At the back of a small robot car, an upright part between floor and deck carries the main switch and antenna socket and takes rear knocks. Origin: floor's top face, midway between two M3 screw holes at y = ±38; x rearward, z up, mm.
- The deck's underside is at z = 50, with M3 holes right above the floor's. The deck is 2 thick and ends at x = 8. Screws enter from below the floor and above the deck; no spanner reaches between.
- Pillars, 5.5 across flats, stand at (2, ±48).
- The body's rear wall is at x = 22 inside. A foam pad, 80 × 16 × 10, centred at z = 32.5, fills the space but for 1.
- Antenna socket: 1/4-36 thread with a flat, at y = 0, z = 66.5. The antenna is screwed on by hand.
- Snap-in switch: cut-out 13 wide, 19.4 high, for 2 thick panels, at y = −21, z = 66.5.
- Rear knock: about 155 N. Make 60 a year.

The switch wants a 2 mm panel, so the part is 2 mm sheet: a foot on the floor, two ears under the deck, and an upright that passes 1 mm behind the deck's edge. It is laser-cut from 5052-H32, which bends well at the 2 mm inside radius used here, and anodised. With no room for a spanner, M3 clinch nuts are pressed into foot and ears.

The foot is 86 wide, just inside the pillars. Above the ears the panel narrows to 62, with slots beside the ears to relieve the bends. The antenna's hole is a D, 6.5 with 6 over the flat, so tightening the antenna can't turn its socket.

A window 54 × 12 low in the upright leaves 32 mm of width. The foot takes 155 × 17.5/50 = 54 N of a knock, and at the window's upper edge 54 × 22.5 / 21.3 mm³ is 57 MPa, which the alloy takes easily.

CAD program (CadQuery, mm):

```python
"""Tail panel. Its foot lies on z = 0, on the base plate, and its two ears under the deck; x = 0 is its rear face."""

import math

import cadquery as cq

SIDES = (-1, 1)
TYRE_D = 65
AXLE_Z = TYRE_D / 2
WALL = 2
BODY_REAR = 144
PLATE_T, PLATE_CORNER = 2, 4
SPACER_L = 30
PILLAR_L = 50
FLOOR_TOP = AXLE_Z - SPACER_L / 2
DECK_Z = FLOOR_TOP + PILLAR_L
PAD_GAP = 1
TAIL_PAD_T = 10
TAIL_FACE = BODY_REAR - WALL - PAD_GAP - TAIL_PAD_T
TAIL_HALF, TAIL_TOP, TAIL_FLANGE, TAIL_EAR, TAIL_BEND, TAIL_RELIEF = 43, 98, 16, 10, 2, 2
TAIL_WINDOW, TAIL_WINDOW_Z = (54, 12), 34
TAIL_SCREWS = [(TAIL_FACE - TAIL_FLANGE + TAIL_EAR / 2, side * (TAIL_HALF - TAIL_EAR / 2)) for side in SIDES]
CLINCH_HOLE = 4.2
SMA_HOLE, SMA_HOLE_FLAT, SMA_Z = 6.5, 6, 84  # D hole of a bulkhead SMA socket, 1/4-36
SWITCH_AT = (-21, SMA_Z)
SWITCH_CUT = (19.4, 13)
TAIL_H, TAIL_EAR_H = TAIL_TOP - FLOOR_TOP, DECK_Z - FLOOR_TOP

t, bend = PLATE_T, TAIL_BEND + PLATE_T


def tail_upright():
    """The tail panel's upright between its bends; heights count from the base plate."""
    neck = TAIL_HALF - TAIL_EAR - TAIL_RELIEF
    root = TAIL_EAR_H - bend
    half = [(TAIL_HALF, bend), (TAIL_HALF, root), (neck, root), (neck, TAIL_H)]
    window = cq.Sketch().rect(*TAIL_WINDOW).vertices().fillet(PLATE_CORNER)
    sma_z = SMA_Z - FLOOR_TOP
    flat = SMA_HOLE_FLAT - SMA_HOLE / 2
    chord = math.sqrt((SMA_HOLE / 2) ** 2 - flat**2)
    return (
        cq.Workplane("YZ")
        .polyline(half + [(-y, z) for y, z in half[::-1]])
        .close()
        .extrude(-t)
        .edges("|X")
        .edges(">Z")
        .fillet(PLATE_CORNER)
        # reliefs beside the ears
        .pushPoints([(side * (neck + TAIL_RELIEF / 2), root) for side in SIDES])
        .slot2D(2 * TAIL_RELIEF, TAIL_RELIEF, 90)
        .cutBlind(-t)
        .pushPoints([(0, TAIL_WINDOW_Z - FLOOR_TOP)])
        .placeSketch(window)
        .cutBlind(-t)
        # cut-out of a 21 x 15 rocker switch
        .pushPoints([(SWITCH_AT[0], SWITCH_AT[1] - FLOOR_TOP)])
        .rect(*SWITCH_CUT[::-1])
        .cutBlind(-t)
        # the flat keeps the antenna's socket from turning
        .moveTo(-chord, sma_z + flat)
        .threePointArc((0, sma_z - SMA_HOLE / 2), (chord, sma_z + flat))
        .close()
        .cutBlind(-t)
    )


def flange(width):
    """A flange on z = 0 with its bend up to the upright, centred on y = 0."""
    s = math.sqrt(0.5)
    return (
        cq.Workplane("XZ")
        .moveTo(-TAIL_FLANGE, 0)
        .lineTo(-bend, 0)
        .threePointArc((-bend + bend * s, bend - bend * s), (0, bend))
        .lineTo(-t, bend)
        .threePointArc((-bend + TAIL_BEND * s, bend - TAIL_BEND * s), (-bend, t))
        .lineTo(-TAIL_FLANGE, t)
        .close()
        .extrude(width / 2, both=True)
        .edges("|Z")
        .edges("<X")
        .fillet(t)
    )


panel = tail_upright().union(flange(2 * TAIL_HALF))
ear = flange(TAIL_EAR).mirror("XY")
for side in SIDES:
    panel = panel.union(ear.translate((0, side * (TAIL_HALF - TAIL_EAR / 2), TAIL_EAR_H)))

screw_holes = (
    cq.Workplane("XY")
    .pushPoints([(x - TAIL_FACE, y) for x, y in TAIL_SCREWS])
    .circle(CLINCH_HOLE / 2)
    .extrude(TAIL_EAR_H)
)

result = panel.cut(screw_holes)
```
